- Job: one of two ties, one on each face of a bolt cutter's head, that hold the two jaw pivots together while the jaws cut.
- Datum: midpoint between the pivots, with x across the head and y toward the tips.
- Pivot pins at x = ±16 mm, y = 0. Each pin has a 10.1 mm ribbed neck that must grip in one tie, and a 9.95 mm shank that slides through the other. Both ties are to be alike.
- The jaws are 8 mm thick and rock against the tie's inner face.
- Load: a cut pulls the pins apart with up to 34 kN, shared by the two ties.
- Room: 8 mm rod stands square to the head with its centre at y = 22 mm, so nothing may reach beyond y = 17 mm.
- Outdoors, damp, lightly oiled.
- 40,000 a year.

Each tie takes 17 kN in plain tension, so a flat plate is enough. I make it 6 mm thick and 29 mm wide. Beside a 10 mm hole that leaves 19 × 6 mm, or 150 N/mm² on average, and the pin bears on the bore at 17,000 / 60 = 283 N/mm². The stress peaks at the rim of the hole, so I use hardened 42CrMo4 instead of mild plate.

The ends bow outward and leave 5.75 mm beyond each hole. Even counting only that length on both sides, the pin shears the end at about 250 N/mm². The front edge is straight, 14.5 mm ahead of the pins, which keeps it clear of the rod.

One constant thickness lets the plate be blanked from strip. The holes are drilled and reamed, because a ribbed neck only 0.1 mm oversize needs a true bore. The corners have 1.5 mm radii and the outer rim is rounded by 0.4 mm. Phosphate holds the oil.

CAD program (CadQuery, mm):

```python
"""Strap."""

import cadquery as cq

JAW_X = 16
STRAP_T, STRAP_W, STRAP_L, STRAP_FRONT, STRAP_R, STRAP_EDGE = 6, 29, 53.5, 46.5, 1.5, 0.4
STRAP_D = 10

strap = (
    cq.Workplane("XY")
    .moveTo(-STRAP_FRONT / 2, -STRAP_W / 2)
    .lineTo(STRAP_FRONT / 2, -STRAP_W / 2)
    .threePointArc((STRAP_L / 2, 0), (STRAP_FRONT / 2, STRAP_W / 2))
    .lineTo(-STRAP_FRONT / 2, STRAP_W / 2)
    .threePointArc((-STRAP_L / 2, 0), (-STRAP_FRONT / 2, -STRAP_W / 2))
    .close()
    .extrude(STRAP_T)
    .edges("|Z")
    .fillet(STRAP_R)
    .faces(">Z")
    .edges()
    .fillet(STRAP_EDGE)
    .faces(">Z")
    .workplane(origin=(0, 0, 0))
    .rarray(2 * JAW_X, 1, 2, 1)
    .hole(STRAP_D)
)

result = strap
```
